In a hand exoskeleton each finger hangs from a linkage. Its last member is a pair of mirrored parts, 6 mm apart, that clasp the finger cuff's post. This is the right-hand one.

- Datum: the lower pivot; x toward the upper pivot, y toward the fingertip.
- The two pivot pins, at (0, 0) and (25, 0), have 2 mm ends and shoulders that set the gap.
- The post sits on two 2 mm dowels at (8, 7.5) and (−4, 7.5).
- All four pins must be held tight, without play.
- An M2 threaded pillar ties the pair at (12.5, 7). Its screw must be flush outside.
- A swivelling rail passes at x −9.5.
- The linkage may be 10 mm wide in all.
- A 30 N knock on the cuff, 28 mm out along y, puts about 27 N on each dowel in each part.
- Fifty a year, thumbs included.

The overall width allows 2 mm for each plate. Press fits must last without creep, which rules out plastic, so this is 2 mm 6061-T6, laser-cut and anodised. The four pin holes are reamed to 1.98 mm for 2 mm pins, with a 0.1 mm lead-in on the inner face where the pins enter.

At 27 N a dowel bears on 2 × 2 mm of metal with about 7 MPa, so the thickness is ample.

The outline wraps the holes as four rounded corners: 3.5 mm radius at the pivots, 3.3 mm beyond the pillar's screw and 2.6 mm by the lower dowel. That last corner ends at x −8.6, which clears the rail by 0.9 mm. The pillar's hole is countersunk to 4.5 mm on the outside, and the outer edge has a 0.3 mm chamfer.

CAD program (build123d, mm):

```python
"""Output plate right."""

from math import acos, atan2, cos, degrees, hypot, radians, sin
from build123d import *

Z = Vector(0, 0, 1)
FLIP = Rot(180, 0, 0)
LEAD_IN = 0.3
AB = 35
AC = 60
OUTPUT_SPACER, POST_PINS = (12.5, 7), [(8, 7.5), (-4, 7.5)]
LINK_R = 3.5
PLATE_T = 2
PIN_TIGHT = 1.98
PIN_LEAD_IN = 0.1
M2_CLEAR = 2.2
M2_SINK = 4.5


def polar(length, angle):
    return Vector(length * cos(radians(angle)), length * sin(radians(angle)))


def tangents(discs):
    """The straight runs of a line that passes discs (x, y, r) in turn: anticlockwise, or clockwise where r < 0."""
    runs = []
    for (x0, y0, r0), (x1, y1, r1) in zip(discs, discs[1:]):
        out = polar(1, degrees(atan2(y1 - y0, x1 - x0) - acos((r0 - r1) / hypot(x1 - x0, y1 - y0))))
        runs.append((Vector(x0, y0) + out * r0, Vector(x1, y1) + out * r1))
    return runs


def joined(runs, closed=False):
    """Straight runs, and the arcs between them."""
    arcs = [Edge.make_tangent_arc(b, b - a, c) for (a, b), (c, _) in zip(runs, runs[1:] + runs[:closed]) if (c - b).length > 1e-6]
    return [Edge.make_line(a, b) for a, b in runs] + arcs


def wrapped(*discs):
    """The outline that runs anticlockwise round discs (x, y, r); r < 0 rounds a hollow corner."""
    return Face(Wire(joined(tangents([*discs, discs[0]]), closed=True)))


OUTPUT_PINS = [(0, 0), (AC - AB, 0), *POST_PINS]
side = 1
outline = [(0, 0, LINK_R), (AC - AB, 0, LINK_R), (13.5, 7.5, 3.3), (-6, 8, 2.6)]
pins = OUTPUT_PINS
spacer = OUTPUT_SPACER
side = side

with BuildPart() as plate:
    extrude(wrapped(*outline), PLATE_T, dir=Z)
    chamfer(plate.edges().group_by(Axis.Z)[-1], LEAD_IN)
    with Locations(*pins), Locations(FLIP):
        CounterSinkHole(PIN_TIGHT / 2, PIN_TIGHT / 2 + PIN_LEAD_IN, counter_sink_angle=90)
    with Locations((*spacer, PLATE_T)):
        CounterSinkHole(M2_CLEAR / 2, M2_SINK / 2, counter_sink_angle=90)
    if side < 0:
        mirror(about=Plane.XZ, mode=Mode.REPLACE)

result = plate.part
```
